A sheet-steel column with a camera on top stands on the 2 mm deck of our robot, and the deck alone is too soft to hold it. Design what goes under the deck to carry it.

Measure from the column's middle. The column's foot, 6 mm thick, has four M8 screws at ±60 both ways, put in from above; nobody can reach a nut below. Cables come down the middle through a bought bush for a 40 mm hole. The deck spans between upright side panels, with their inner faces 230 to the left and right, and everything there may be welded. Worst load: someone holds on to the column's top, 565 above the deck, with 300 N in any direction. Spray gets in. 120 a year.

The load should go into the upright side panels, not into the middle of a thin sheet. I use a flat beam, 460 × 150, that reaches from panel to panel and is welded to both and to the deck.

It is 8 mm S235, laser cut. Spray would rust it if it stayed bare, so it is painted together with the deck and the panels after welding, with its threads plugged. The screws can't have nuts, so the four holes at ±60 are tapped M8, and 8 mm of thread is one full diameter. The 150 mm of depth leaves 15 mm from the screws' centres to the edge.

A pull of 300 N at 565 mm makes 170 N m. Sideways, half of that bends each half of the beam. At the 40 mm cable hole, 110 mm of width remain, with a modulus of 110 × 8² / 6 = 1,173 mm³. So 85 N m give 72 MPa, without counting the deck or the column's foot. Fore and aft, the same 85 N m twist each half, with 3 × 85,000 / (110 × 8²) = 36 MPa of shear. S235 takes that easily, and a folded channel would only add work.

CAD program (CadQuery, mm):

```python
"""Column seat."""

import cadquery as cq

WALL_X = 236
SHIM_PACK = 4
BODY_X = WALL_X - SHIM_PACK
SKIN = 2
COLUMN_BOLTS, COLUMN_PORT, COLUMN_SEAT = 60, 40, 8


def mirrored(x, y):
    return [(x, y), (-x, y), (-x, -y), (x, -y)]


INNER_X = BODY_X - SKIN
size = (2 * INNER_X, 150)
hole = 8
thickness = COLUMN_SEAT

plate = (
    cq.Workplane("XY")
    .rect(*size)
    .extrude(thickness)
    .edges("|Z")
    .fillet(3)
    .cut(cq.Workplane("XY").circle(COLUMN_PORT / 2).extrude(thickness))
    .cut(
        cq.Workplane("XY")
        .pushPoints(mirrored(COLUMN_BOLTS, COLUMN_BOLTS))
        .circle(hole / 2)
        .extrude(thickness)
    )
)

result = plate
```
